We need the piece that holds a leaf spring at the centre of a 3 mm thick plate in a vacuum valve. Heights count from the plate's inner face.

- Plate: 316L, with a 44.2 mm central hole. The piece should also stiffen it there.
- Leaf: 0.8 mm thick, seated at height 6.7. Two M3 × 4 screws, 10 mm apart across the travel, hold it. It pulls away from the plate with 85 N.
- Ball guide: slides above the plate, its underside at height 0.2 when the valve opens. Its 55 mm hole, cut through along the travel by a 20 mm slot with 3 mm corner radii, is then centred 6 mm toward the opening side. After 0.2 mm more it must push this piece along.
- Towing force, if the gate sticks: 620 N, passed on to the leaf.
- Ultra-high vacuum: no trapped gas. Dry, 200 °C.
- 1,000 pieces a year.

One turned piece of 316L does three jobs: stiffener, catch and spring seat. The steel matches the plate, so the two weld readily.

The disc is 44 mm across and 5 mm thick, half of it above the plate's inner face. It thus reaches 2.3 mm up into the guide's hole, and at this diameter the corners of the hole meet it 0.2 mm after the guide's rest position.

The spring pad is 18 mm wide and 3.2 mm thick, which is the length an M3 × 4 screw has left below the leaf. A 1 mm groove separates pad and disc, so the threads open into it and trap no gas. For that, the neck must be narrower than the 7 mm between the two threads; it is 6.5 mm, which leaves 0.25 mm to each thread.

Towing bends this neck: 620 N × 4.6 mm / (π × 6.5³ / 32) = 105.8 MPa, and the leaf's pull adds 2.6 MPa. The sum of 108 MPa is below the 170 MPa proof stress of the cold steel, and also below the 120 MPa or so that is left at 200 °C. A 6 mm neck would take 137 MPa: it would do in the cold, but could stay bent if the gate stuck while hot. The back has a shallow 17 mm square recess.

CAD program (build123d, mm):

```python
"""Spring anchor. Stiffens the middle of the counter plate, whose inner face is z = 0. The groove under the pad vents the threads."""

from build123d import *

TAP_DRILL = {3: 2.5, 4: 3.3, 6: 5, 8: 6.8}
ANCHOR_D = 44
SQUARE = 17
SQUARE_DEPTH = 1
BALL = 7
LIFT = 1.5
POCKET_DEPTH = 1.8
PACK_Y = BALL + LIFT - POCKET_DEPTH  # height of the leaf's seat above the plate's inner face
ANCHOR_T, ANCHOR_NECK, PAD_D, PAD_T, PAD_PITCH = 5, 6.5, 18, 3.2, 10
CUT = Mode.SUBTRACT


def disc(d, z0, z1, mode=Mode.ADD):
    with Locations((0, 0, (z0 + z1) / 2)):
        Cylinder(d / 2, abs(z1 - z0), mode=mode)


def both(size):
    return -size / 2, size / 2


def tapped(d, mouth, end):
    """A blind thread, with the tap drill's hole half a diameter deeper."""
    disc(d, mouth, end, CUT)
    disc(TAP_DRILL[d], mouth, end + (d if end > mouth else -d) / 2, CUT)


with BuildPart() as p:
    disc(ANCHOR_D, *both(ANCHOR_T))
    disc(ANCHOR_NECK, 0, PACK_Y)
    disc(PAD_D, PACK_Y - PAD_T, PACK_Y)
    with GridLocations(0, PAD_PITCH, 1, 2):
        tapped(3, PACK_Y, ANCHOR_T / 2)
    with BuildSketch(Plane.XY.offset(-ANCHOR_T / 2)):
        RectangleRounded(SQUARE, SQUARE, 2)
    extrude(amount=SQUARE_DEPTH, mode=CUT)

result = p.part
```
